A heater's wiring box sits beyond the end of its cable tray, and something has to join the two. Measure x outward from the tray's end edge, y from the middle line and height from the cabinet's surface, in mm.

- Tray underside at height 6, flat up to x -3; the tray is 360 wide.
- Tray holes for 3 mm rivets: x -14 and -55, y +-50 and +-150.
- Another rivet's tail, 4.4 in diameter, hangs 2.2 below the tray at x -34, y -70.
- The box has a flat floor 92 long and 112 wide, centred at x 65, at height 6.
- Someone may pull the box away from the cabinet with 150 N at its middle, or push it towards the cabinet.
- Salt air.
- 300 a year.

Only 6 mm is free under the tray, so this is a plate with low edges: 1.52 mm 316L, laser-cut and folded, 198 x 360 mm.

The pull pries the plate about the end of the tray's flat underside. With rivets at x -14 alone they would carry 150 x 68 / 11 = 930 N. I extend the plate as a tongue, 330 mm wide, to the row at x -55, where the moment needs 150 x 68 / 52 = 200 N. The eight holes are 3.1 mm, and a 7 mm hole clears the other rivet's tail.

The outermost edge on each of the four sides folds down to the cabinet's surface. These folds stiffen the plate, and when the box is pushed they stand on the cabinet. A square fold this low would be too short for the brake's die, so the edges bend only 75 degrees and lean outward, which gains a little length. The corners are notched to keep the folds apart. The box is spot-welded to the flat middle.

The model, in CadQuery:

```python
"""Carrier: x from the plate's middle, which is the brief's x 35; z from the cabinet's surface.

CARRIER_X, SPLICE_X and the rivets' places count x from the tray's far end, 870 before the brief's datum.
"""

from math import cos, radians, sin, tan
import cadquery as cq

MEDIUM = 1.52
PANEL_W = 360
BOSS_H = 6
LEVELS = (BOSS_H, 56)
RIVET_HOLE = 3.1
SPLICE_X = 825
CLIP_Y = -70
CLIP_REACH = 11
CARRIER_X, CARRIER_L, CARRIER_H = 905, 198, LEVELS[0]
CARRIER_BEND, CARRIER_NOTCH = 75, 4.6  # its edges lean out, to be long enough for the brake's die
TONGUE_L, TONGUE_W, TONGUE_R = 40, 330, 8  # it reaches under the tray to a second row of rivets
CARRIER_RIVETS = [(x, s * y) for x in (815, 856) for y in (50, 150) for s in (-1, 1)]
CLIP_RIVET, TAIL_HOLE = (SPLICE_X + CLIP_REACH, CLIP_Y), 7  # the carrier clears this rivet's tail


def shoulders():
    """The two corners that are cut from the carrier beside its tongue."""
    return (
        cq.Workplane("XY")
        .pushPoints([(-CARRIER_L / 2, s * (TONGUE_W / 2 + TONGUE_L)) for s in (-1, 1)])
        .rect(2 * TONGUE_L, 2 * TONGUE_L)
        .extrude(CARRIER_H)
        .edges("|Z")
        .fillet(TONGUE_R)
    )


def carrier_section(plane, span):
    """Section of a sheet with both edges bent down."""
    angle = radians(CARRIER_BEND)
    top, toe, tip = CARRIER_H - MEDIUM / 2, MEDIUM / 2 * cos(angle), (span - MEDIUM * sin(angle)) / 2
    knee = tip - (top - toe) / tan(angle)
    inner, outer = MEDIUM, 2 * MEDIUM
    bend_x, bend_z = knee - 1.5 * MEDIUM * tan(angle / 2), top - 1.5 * MEDIUM

    def on_bend(side, radius, turn):
        return side * (bend_x + radius * sin(turn)), bend_z + radius * cos(turn)

    return (
        cq.Workplane(plane)
        .moveTo(-bend_x, CARRIER_H)
        .lineTo(bend_x, CARRIER_H)
        .threePointArc(on_bend(1, outer, angle / 2), on_bend(1, outer, angle))
        .lineTo(span / 2, 2 * toe)
        .lineTo(span / 2 - MEDIUM * sin(angle), 0)
        .lineTo(*on_bend(1, inner, angle))
        .threePointArc(on_bend(1, inner, angle / 2), on_bend(1, inner, 0))
        .lineTo(*on_bend(-1, inner, 0))
        .threePointArc(on_bend(-1, inner, angle / 2), on_bend(-1, inner, angle))
        .lineTo(-span / 2 + MEDIUM * sin(angle), 0)
        .lineTo(-span / 2, 2 * toe)
        .lineTo(*on_bend(-1, outer, angle))
        .threePointArc(on_bend(-1, outer, angle / 2), (-bend_x, CARRIER_H))
        .close()
    )


carrier = (
    carrier_section("XZ", CARRIER_L)
    .extrude(PANEL_W / 2 - CARRIER_NOTCH, both=True)
    .union(carrier_section("YZ", PANEL_W).extrude(CARRIER_L / 2 - CARRIER_NOTCH, both=True))
    .cut(shoulders())
    .copyWorkplane(cq.Workplane("XY", origin=(0, 0, CARRIER_H)))
    .pushPoints([(x - CARRIER_X, y) for x, y in CARRIER_RIVETS])
    .hole(RIVET_HOLE)
    .copyWorkplane(cq.Workplane("XY", origin=(0, 0, CARRIER_H)))
    .pushPoints([(CLIP_RIVET[0] - CARRIER_X, CLIP_RIVET[1])])
    .hole(TAIL_HOLE)
)

result = carrier
```
